A small scanning sonar stands on the bow of an underwater vehicle, on a plastic skin only 3.1 mm thick. It needs a base that spreads its load.

- Sonar: 44 mm base, 160 g, two M4 threads 8 mm deep, 13 mm to either side of its axis across the vehicle. The screws must come from below, because its rotating head covers the top.
- A 12 mm plug leaves the sonar's rear side, its centre 9 mm above the sonar's base.
- The skin is flat for 47 mm ahead of the sonar's axis, 44.8 mm inboard and 66 mm outboard. A cable hole begins 46 mm behind the axis. The skin can be drilled and reached from below.
- Drag at 3 knots is about 3 N. Salt water.
- Make 30 a year.

Nothing here is heavily loaded. The job is to hold the sonar from below and to keep its two screws from working in a thin skin.

I mill a plate of 76 x 88 x 9 mm from 6061-T6 flat bar and hard anodise it. It fills the flat inboard to within 1 mm and stops 8 mm short of the cable hole. Four M4 bolt holes on 58 x 70 mm, near the corners, carry the load to the skin well away from the sonar.

The sonar's screws are countersunk into the underside, so the plate lies flat. At 9 mm thick, an M4 x 16 reaches 7 mm into the 8 mm threads and doesn't bottom. The plate's top stays plain, and the plug passes 3 mm above it. Its upper edge has a 1 mm chamfer.

The model, in CadQuery:

```python
"""Sonar foot."""

import cadquery as cq

CLEAR = {3: 3.4, 4: 4.5, 5: 5.5, 6: 6.6, 10: 11}
SCANNER_SCREWS = 13
FOOT = (76, 88, 9)
FOOT_BOLTS = (29, 35)


def countersunk(face, d):
    """Clearance holes for ISO 10642 heads at the points on a face."""
    head = 2.24 * d
    return face.cskHole(CLEAR[d], head, 90)


foot = (
    cq.Workplane("XY")
    .box(*FOOT, centered=(True, True, False))
    .edges("|Z")
    .fillet(6)
    .faces(">Z")
    .edges()
    .chamfer(1)
    .faces(">Z")
    .workplane(origin=(0, 0, 0))
    .rarray(2 * FOOT_BOLTS[0], 2 * FOOT_BOLTS[1], 2, 2)
    .hole(CLEAR[4])
)
foot = countersunk(
    foot.faces("<Z")
    .workplane(origin=(0, 0, 0))
    .pushPoints([(0, -SCANNER_SCREWS), (0, SCANNER_SCREWS)]),
    4,
)

result = foot
```
